In the elbow brake of a manipulator arm, a short-stroke air cylinder presses a friction pad on a disc. The shoe joins the piston rod to the pad.

All heights are from the disc's mid-plane:
- The pad's back is at 11.5 mm with the brake open. The pad is 30 mm across and held by an M5 × 16 countersunk screw, 10 mm of which reach past its back.
- The rod's end is at 34 mm, with an M10 inside thread 15 mm deep.
- Between them the caliper has a 32 mm bore, from 11.5 to 42 mm.

The shoe moves up to 1 mm in its bore with new pads, and 5 mm once this pad and the one across the disc have each worn by 2 mm, down to their screws. At 0.7 MPa it passes on 2.1 kN, and the pad drags it sideways with up to 0.84 kN, which the piston rod must not feel. Dry, indoors, 60 a year.

Sideways drag is the load to keep off the rod, so the shoe is a plunger that fills the caliper's bore. At 31.9 diameter it has 0.1 mm of play. With the brake closed 21.5 mm of it stays in the bore while the pads are new, and at least 17.5 mm when they are worn. The drag then gives 840 / (31.9 × 17.5) = 1.5 MPa on average.

The body is 22.5 long, exactly from the pad's back to the rod's end. An M10 stud, 13 long, screws into the rod. A 3 mm neck at its root lets the thread run out, so the shoulder seats flat on the rod and carries the push.

At the other end an M5 thread, 12 deep, takes the pad's screw. Its core hole ends 8 mm short of the stud.

Everything is round and on one axis, so it is turned from bar. Stresses are low and threads many, which suits free-cutting steel. Zinc plating keeps the sliding face from rusting.

CAD program (CadQuery, mm):

```python
"""Middle shoe. Here z = 0 is the pad's back, 11.5 above the disc's mid-plane with the brake open."""

import cadquery as cq

PITCH = {4: 0.7, 5: 0.8, 6: 1, 8: 1.25, 10: 1.5, 12: 1.75, 16: 2}
LEAD = 1  # lead-in chamfer
DISC_T = 6
PAD_T = 8
PAD_GAP = 0.5
THROAT = DISC_T / 2 + PAD_GAP + PAD_T  # half the caliper's opening
CALIPER_TOP = 42
SHOE_BORE = 32

SHOE_D, SHOE_STUD, SHOE_NECK, SHOE_UNDERCUT, SHOE_THREAD = SHOE_BORE - 0.1, 13, 3, 2.2, 12

stand, stud = 8, 10  # the brake cylinder's stand and thread
high = CALIPER_TOP - stand - THROAT
size = 5

# Shoe with its undercut stud
part = (
    cq.Workplane("XY")
    .circle(SHOE_D / 2)
    .extrude(high)
    .faces("|Z")
    .edges()
    .chamfer(0.5)
    .faces(">Z")
    .workplane()
    .circle((stud - SHOE_UNDERCUT) / 2)
    .extrude(SHOE_NECK)
    .faces(">Z")
    .workplane()
    .circle(stud / 2)
    .extrude(SHOE_STUD - SHOE_NECK)
    .faces(">Z")
    .edges()
    .chamfer(LEAD)
)

# Blind thread, with its core hole three pitches deeper
part = part.faces("<Z").workplane().hole(size, SHOE_THREAD)
part = part.faces("<Z").workplane().hole(round(size - PITCH[size] + 0.01, 1), SHOE_THREAD + 3 * PITCH[size])

result = part
```
